This is the roof of a small camera quadcopter, and the battery rides on it. Sizes are in mm, x forward and y left from the craft's centre.

- Rests on six posts, 3.5 across, tapped M2, at (±22, ±15.4) and (-66.4, ±10.5).
- Ties two camera brackets, tapped M2, at (37.5, ±14) and (51.5, ±14).
- Carries a small board underneath on M2 screws at (34.5, ±3.2). Its USB-C socket, 8.94 x 3.26, stands up through the roof at (26.5, 0), long side across.
- A battery plug, 10.2 x 5.2, passes up through it between x -59 and -41.
- A 20-wide camera swings up through this level ahead of x = 45, and a thin lead rises at (41, -8.3).
- A strap up to 25 wide goes round it between the four front posts.
- The 72 g pack pulls with 4 N in hard flight.
- Outdoor use; low weight and cost; 2,000 a year.

Everything here lies in one plane, so I rout the plate from flat sheet. Phenolic laminate is cheap, light and doesn't conduct beside the battery leads. I take 1.5 mm. With 4 N in the middle of the 44 mm between posts, the bending moment is 44 N mm. The narrowest section there, with 18.8 mm of sheet left beside the slots, sees about 6 MPa.

The outline swells to y = 18.3 round the four main posts and draws in to 13.6 between them, which gives the strap a straight waist 31 mm long. At the front a notch 21.2 mm wide leaves the camera 0.6 mm a side, and the lead comes up through it too. The two prongs beside it reach the brackets.

The rear window is 10.4 mm wide, so the battery plug passes through already soldered to its leads. The USB slot has 0.3 mm all round. Screw holes are 2.2 mm. Three pairs of slots take out weight.

The part in build123d (millimetres):

```python
"""Top plate."""

from build123d import *

M2_CLEAR = 2.2
TOP_T = 1.5
FRONT_POST, REAR_POST, TAIL_POST = (22, 15.4), (-22, 15.4), (-66.4, 10.5)
CAGE_SCREWS = [(37.5, 14), (51.5, 14)]
USB_X = 26.5
USB_SCREW = (34.5, 3.2)
TOP_OUTLINE = [(-65.5, 5.5, 2), (-69.4, 8.5, 2), (-69.4, 13.4, 2.6), (-64, 13.4, 2), (-61, 11, 3), (-27.5, 13.6, 2), (-24.2, 18.3, 2.6), (-19.8, 18.3, 2.6),
               (-16.5, 13.6, 2), (16.5, 13.6, 2), (19.8, 18.3, 2.6), (24.2, 18.3, 2.6), (27, 14.8, 2), (32.5, 14.8, 2), (35, 16.4, 2), (54.2, 16.4, 2.4),
               (54.2, 10.6, 1.5), (38.5, 10.6, 1.5)]
LEAD_WINDOW = [(-59, 3.2, 1.2), (-53, 5.2, 1.2), (-42.6, 5.2, 1.2), (-41, 0, 1.2)]
REAR_SLOT = [(-35.4, 6.3, 0.8), (-32.6, 3.2, 0.8), (-22.8, 3.2, 0.8), (-24.8, 7.8, 0.8)]
MIDDLE_SLOT = [(-13.4, 7.1, 0.8), (-12, 3.2, 0.8), (1.8, 3.2, 0.8), (1.8, 5.5, 0.8), (-3.6, 5.7, 0.8), (-5.4, 7.4, 0.8)]
FRONT_SLOT = [(5.8, 3.2, 0.8), (18, 3.2, 0.8), (18, 7, 0.8), (11.6, 7, 0.8), (10, 5.3, 0.8), (5.8, 5.3, 0.8)]
USB_W = 8.94
USB_T = 3.26


def outline(corners):
    """A polygon; a corner's third number is its radius."""
    with BuildSketch() as sketch:
        Polygon(*[corner[:2] for corner in corners], align=None)
        for x, y, *radius in corners:
            if radius:
                fillet(sketch.vertices().sort_by_distance((x, y, 0))[0], radius[0])
    return sketch.sketch


def flipped(corners):
    return [(x, -y, *radius) for x, y, *radius in reversed(corners)]


def whole(half):
    """The left half of an outline with its mirror image."""
    return half + [corner for corner in flipped(half) if corner[1]]


def pairs(*places):
    return [(x, side * y) for x, y in places for side in (1, -1)]


ARM_POSTS = pairs(FRONT_POST, REAR_POST)

with BuildPart() as plate:
    with BuildSketch():
        add(outline(whole(TOP_OUTLINE)))
        add(outline(whole(LEAD_WINDOW)), mode=Mode.SUBTRACT)
        for slot in (REAR_SLOT, MIDDLE_SLOT, FRONT_SLOT):
            add([outline(slot), outline(flipped(slot))], mode=Mode.SUBTRACT)
        with Locations((USB_X, 0)):
            SlotOverall(USB_W + 0.6, USB_T + 0.6, rotation=90, mode=Mode.SUBTRACT)
    extrude(amount=TOP_T)
    with Locations(*ARM_POSTS, *pairs(TAIL_POST, USB_SCREW, *CAGE_SCREWS)):
        Hole(M2_CLEAR / 2)

result = plate.part
```
